A robot's welded sheet hood is lowered onto its frame from above, and its rear must find its own place sideways and in height. Design the plate inside the hood's rear skin that does this and also carries a docking sensor and one charging bar.

Measure x from the centre line and z from the floor. The frame's rear plate is 2 mm thick, lies flat against the same skin and has a notch: floor at z = 149, 92.6 mm wide there, sides leaning out by 10 degrees, open at z = 196.

The charging bar has two live M4 studs at x = ±28, z = 158, in plastic spigots 6.3 mm across. The sensor takes one M3 screw at x = 0, z = 172.5, and has a tongue 48 mm wide and 2 mm thick that starts at z = 177.2 and runs upward.

Allow 200 N downward from hood and deck. 300 a year, indoors.

The notch does the locating, so the plate repeats its shape slightly smaller: 92 mm wide at z = 149, sides leaning out by 10 degrees up to z = 196. That leaves 0.3 mm on each side when it is down. The taper gives generous room at first and centres the hood as it drops; the lower edge takes the weight on the notch's floor.

It is laser-cut from 2 mm S235, the rear plate's own thickness, so both lie in one layer behind the skin. It is spot-welded to the skin and powder-coated with the hood. Its corners are rounded by 2 mm and its edges tumbled, so that it slides in without catching.

A 50 mm notch from the top down to z = 177 takes the sensor's tongue with 1 mm on each side, above a 3.4 mm hole for its screw. The stud holes are 7.6 mm, which keeps steel clear of the insulating spigots.

The model, in FreeCAD:

```python
"""Receiver plate."""

import math
import FreeCAD as App
import Part
from FreeCAD import Vector

REAR = -322
SKIN = 1.2
IR_SCREW_Z = 172.5
IR_NOTCH_W, IR_NOTCH_Z = 50, 177
SEAT_Z = 149
SEAT_HALF = 46
SEAT_TAPER = 10
BAR_Z = (136.5, 158)
BAR_STUDS = 56
SHEET = 2
REAR_PLATE_TOP = 196
CLEAR = {3: 3.4, 4: 4.5, 5: 5.5, 6: 6.6, 8: 9}
FORE = Vector(0, 1, 0)


def tan(degrees):
    return math.tan(math.radians(degrees))


def rear(x, z, depth=0):
    """A point on the rear face, or that deep behind it."""
    return Vector(x, REAR + depth, z)


BAR_HOLES = [(-BAR_STUDS / 2, 0), (BAR_STUDS / 2, 0)]


def drill(shape, places, d, reach=8):
    """Holes along y, reaching that far to both sides of each place."""
    return shape.cut([Part.makeCylinder(d / 2, 2 * reach, p - FORE * reach, FORE) for p in places])


def round_corners(shape, r):
    """Rounds the edges that run through the sheet, along y."""
    return shape.makeFillet(r, [e for e in shape.Edges if e.BoundBox.YLength > 1])


def window(shape, place, w, h, r=1, reach=4):
    """A rounded opening through the sheet at that place."""
    opening = Part.makeBox(w, 2 * reach, h, place - Vector(w / 2, reach, h / 2))
    return shape.cut(round_corners(opening, r))


def outline(points, depth=0):
    corners = [rear(x, z, depth) for x, z in points]
    return Part.Face(Part.makePolygon(corners + corners[:1]))


def both_sides(half):
    """The corners of a figure's right half, and after them their mirror images."""
    return half + [(-x, y) for x, y in half[::-1]]


def seat_outline(play):
    """The right half of the receiver plate's edge, or of the notch that it sits in."""
    return [(SEAT_HALF + play, SEAT_Z), (SEAT_HALF + play + (REAR_PLATE_TOP - SEAT_Z) * tan(SEAT_TAPER), REAR_PLATE_TOP)]


plate = round_corners(outline(both_sides(seat_outline(0)), SKIN).extrude(FORE * SHEET), 2)
plate = window(plate, rear(0, REAR_PLATE_TOP), IR_NOTCH_W, 2 * (REAR_PLATE_TOP - IR_NOTCH_Z))
plate = drill(plate, [rear(0, IR_SCREW_Z)], CLEAR[3])
plate = drill(plate, [rear(x, BAR_Z[1]) for x, _ in BAR_HOLES], CLEAR[6] + 1)

result = plate
Part.show(result)
```
